Wanted: the driven gear of a toy drone's rotor, 400,000 a year. Heights count from the underside of the rotor's lower bush.

- Pinion: brass, 9 teeth, module 0.3, 20°, profile shift +0.35, roots 1.5 modules deep before the shift, spanning z −4.9 to −8.5. Centres 10.05 mm apart, and they may close by 0.15 mm.
- Shaft: steel, end at z = −6.5. The lowest 5 mm are 1.9 mm thick and knurled; above that it is 2 mm. The gear must hold on it without a further piece.
- The gear also takes the rotor's lift, 0.7 N upward, against the bush, 4 mm outside and 2.04 mm bore. Leave 0.25 mm of end play.
- Torque 8.9 mN m at most, up to 5,700 rpm, no oiling by the user.
- Room: 9.8 mm radius; motor holder above z = −4.4.
- Gear and shaft are pushed in from below as one, past the fitted pinion.

Centres of 10.05 mm at module 0.3 make 67 teeth in all, so this gear has 58 and the ratio is 6.4. Its profile shift of −0.35 balances the pinion's. Roots 1.5 modules deep before the shift, like the pinion's, would leave 0.15 mm beyond the tips of either wheel. That is too little: when the centres close by the full 0.15 mm, to 9.90 mm, the pinion's tips at 1.755 mm would touch this gear's roots at 8.145 mm, and its own tips at 8.895 mm would touch the pinion's roots at 1.005 mm. So its roots lie 0.05 mm deeper, at a radius of 8.095 mm, and its tips 0.05 mm lower, at 8.845 mm. This leaves 0.20 mm beyond the tips of either wheel, and still 0.05 mm when the centres have closed.

Acetal runs dry against brass and bronze. The tooth force is only 8.9 / 8.7 = 1.0 N, so a face of 2.2 mm is ample. The teeth are bevelled at the upper end, where they first meet the pinion.

A long hub, 3.7 mm across, rises to 0.25 mm below the bush and bears the lift on its end. Its bore of 1.86 mm grips the knurl by 0.04 mm and opens at the top for the full shaft. The hub is closed below, so the shaft has a stop and the mould can be fed in the middle, which keeps the gear round. A web of 0.85 mm with five holes saves mass.

CAD program (CadQuery, mm):

```python
"""Main gear. Its underside lies on z = 0 here, which is z = -7.7 in the brief.

GEAR_Z and TUBE_Z, the undersides of gear and bush, count from a level 12.5 above the bush's underside.
"""

import math
import cadquery as cq

RIB_DRAFT = 0.6
MODULE = 0.3
GEAR_TEETH = 58
SHIFT = 0.35
BACKLASH = 0.12
DEDENDUM, ADDENDUM = 1.5 + 0.05 / MODULE, 1 - 0.05 / MODULE  # in modules: roots 0.05 deeper and tips 0.05 lower, so that 0.05 stays clear when the centres close by 0.15
GEAR_Z, GEAR_W, GEAR_HUB_D, GEAR_HOLES, GEAR_HOLE_D, GEAR_HOLE_R = -20.2, 2.2, 3.7, 5, 3.8, 4.6
GEAR_WEB, GEAR_FLOOR, TOOTH_LEAD = 0.85, 1.2, 0.35  # the hub is closed below; the teeth are bevelled at the ends that meet first
SHAFT_D = 2
SHAFT_END_D = 1.9
GEAR_SEAT_L = 5
TUBE_Z = -12.5
GRIP = 0.04
END_PLAY = 0.25  # at each bush; the nylon tube between them grows by 0.2 in damp air


def tan(degrees):
    return math.tan(math.radians(degrees))


def post(x, y, root, tip, d, draft=RIB_DRAFT):
    """A round boss or cored hole along z, d across at its tip and wider toward its root."""
    length = abs(tip - root)
    base, direction = cq.Vector(x, y, root), cq.Vector(0, 0, tip - root)
    if not draft:
        return cq.Solid.makeCylinder(d / 2, length, base, direction)
    return cq.Solid.makeCone(d / 2 + length * tan(draft), d / 2, length, base, direction)


def toothed(teeth, shift, thinning):
    """An involute outline of 20 degrees, with a tooth on +x."""
    pitch_r, pressure = MODULE * teeth / 2, math.radians(20)
    base_r, tip_r, root_r = pitch_r * math.cos(pressure), pitch_r + MODULE * (ADDENDUM + shift), pitch_r - MODULE * (DEDENDUM - shift)
    involute = lambda angle: math.tan(angle) - angle
    half = lambda r: (math.pi / 2 + 2 * shift * math.tan(pressure)) / teeth - thinning / (2 * pitch_r) + involute(pressure) - involute(math.acos(min(base_r / r, 1)))
    polar = lambda r, angle: (r * math.cos(angle), r * math.sin(angle))
    start_r, step = max(base_r, root_r), 2 * math.pi / teeth
    middle_r = (start_r + tip_r) / 2
    outline = cq.Workplane("XY").moveTo(*polar(root_r, half(root_r) - step))
    for at in (k * step for k in range(teeth)):
        outline = outline.lineTo(*polar(root_r, at - half(root_r)))
        if root_r < start_r:
            outline = outline.lineTo(*polar(start_r, at - half(start_r)))
        outline = (
            outline.threePointArc(polar(middle_r, at - half(middle_r)), polar(tip_r, at - half(tip_r)))
            .lineTo(*polar(tip_r, at + half(tip_r)))
            .threePointArc(polar(middle_r, at + half(middle_r)), polar(start_r, at + half(start_r)))
        )
        if root_r < start_r:
            outline = outline.lineTo(*polar(root_r, at + half(root_r)))
    return outline.close()


def tooth_bevel(teeth, shift, back, end):
    """What is left of a wheel between two heights when the tips of its teeth are bevelled at that end."""
    tip_d = MODULE * (teeth + 2 * ADDENDUM + 2 * shift)
    return post(0, 0, back, end, tip_d - 2 * TOOTH_LEAD, 45)


HUB_TOP = TUBE_Z - END_PLAY - GEAR_Z  # the thrust face
GEAR_RIM_R = MODULE * (GEAR_TEETH / 2 - DEDENDUM - SHIFT) - GEAR_WEB

holes = (
    cq.Workplane("XY")
    .polarArray(GEAR_HOLE_R, 0, 360, GEAR_HOLES)
    .circle(GEAR_HOLE_D / 2)
    .extrude(GEAR_W)
)

result = (
    toothed(GEAR_TEETH, -SHIFT, BACKLASH)
    .extrude(GEAR_W)
    .intersect(cq.Workplane(obj=tooth_bevel(GEAR_TEETH, -SHIFT, 0, GEAR_W)))
    .cut(cq.Workplane(obj=post(0, 0, 0, (GEAR_W - GEAR_WEB) / 2, 2 * GEAR_RIM_R, 2)))
    .cut(cq.Workplane(obj=post(0, 0, GEAR_W, (GEAR_W + GEAR_WEB) / 2, 2 * GEAR_RIM_R, 2)))
    .union(cq.Workplane(obj=post(0, 0, GEAR_W / 2, HUB_TOP, GEAR_HUB_D)))
    .union(cq.Workplane(obj=post(0, 0, GEAR_W / 2, 0, GEAR_HUB_D)))
    .cut(holes)
    .cut(cq.Workplane(obj=post(0, 0, HUB_TOP, GEAR_FLOOR, SHAFT_END_D - GRIP, 0)))
    .cut(cq.Workplane(obj=post(0, 0, HUB_TOP, GEAR_FLOOR + GEAR_SEAT_L - 0.1, SHAFT_D + 0.06, 2)))
)
```
